At the bottom of a wearable seat's leg, a steel foot stem has to be joined to an aluminium tube, 25 mm outside and 22 mm inside. The tube's end is the datum. Three 3.1 mm holes pierce its wall 5 mm up, 120 degrees apart. The stem has a 9 mm ground journal and, above a shoulder, an M6 thread 9 mm long; the journal's top 13 mm are free to be held. The leg carries 590 N and may lean 30 degrees, which puts 295 N sideways on the floor contact, 45 mm below the joint's underside. The stem must not unscrew, and the joint must not pull out as the leg swings. The yearly need is 200, for indoor use.

The thrust is easy: a 25 mm flange, 5 mm thick, sits on the tube's end, and 590 N over its 111 mm² gives 5 MPa. The sideways force is what shapes the plug. An M6 thread alone would have to take 13 N m of bending, so the journal runs 13 mm up into a 9 mm bore and takes it there. The bore's edge sees about 62 MPa, well within 6061-T6. Above it are 10 mm of M6 thread.

The spigot is 18 mm long, as journal and thread require, and 21.7 mm across, to slide into the tube.

Three radial M3 holes, 5 mm up, line up with those in the tube. A set screw 8 mm long in each presses on the journal and locks the stem, while its outer end stands in the tube's wall as a pin. One set of screws does both jobs. The plug is turned, and these holes are tapped in a jig.

The part in FreeCAD (millimetres):

```python
"""Foot plug."""

import FreeCAD as App
import Part
from FreeCAD import Vector

LEAD = 0.3                      # chamfer on the flange's lower edge
INNER_D = 25
INNER_WALL = 1.5
GRUB = 3
GRUB_ANGLES = (60, 180, 300)
PLUG_GRUB_Z = 5
PLUG_FLANGE = 5
PLUG_L = 18
JOURNAL = 9
PILOT_L = 13
PILOT_THREAD = 6


def section(*corners):
    """Half the section of a round piece, by (radius, z)."""
    points = [Vector(r, 0, z) for r, z in corners]
    return Part.Face(Part.makePolygon(points + points[:1]))


def radial(z, angle=0):
    """A place on the Z axis whose own Z points outward."""
    turn = App.Rotation(Vector(0, 0, 1), angle) * App.Rotation(Vector(0, 1, 0), 90)
    return App.Placement(Vector(0, 0, z), turn)


INNER_BORE = INNER_D - 2 * INNER_WALL


def flanged(d, long, flange, thick):
    """The flank of a spigot above z = 0 and its flange below."""
    return [(flange / 2 - LEAD, -thick), (flange / 2, -thick + LEAD), (flange / 2, 0), (d / 2, 0), (d / 2, long - 0.5), (d / 2 - 0.5, long)]


PLUG = flanged(INNER_BORE - 0.3, PLUG_L, INNER_D, PLUG_FLANGE)


def make_foot_plug():
    """Its set screws lock the stem, and their outer ends stand in the tube's holes as pins."""
    profile = section((0, -PLUG_FLANGE), *PLUG, (0, PLUG_L))
    part = profile.revolve(Vector(0, 0, 0), Vector(0, 0, 1), 360)
    bottom = Vector(0, 0, -PLUG_FLANGE)
    part = part.cut(Part.makeCylinder(PILOT_THREAD / 2, PLUG_FLANGE + PLUG_L, bottom))
    part = part.cut(Part.makeCylinder(JOURNAL / 2, PILOT_L, bottom))
    for a in GRUB_ANGLES:
        grub = Part.makeCylinder(GRUB / 2, INNER_D)
        part = part.cut(grub.transformed(radial(PLUG_GRUB_Z, a).toMatrix()))
    return part


result = make_foot_plug()
Part.show(result)
```
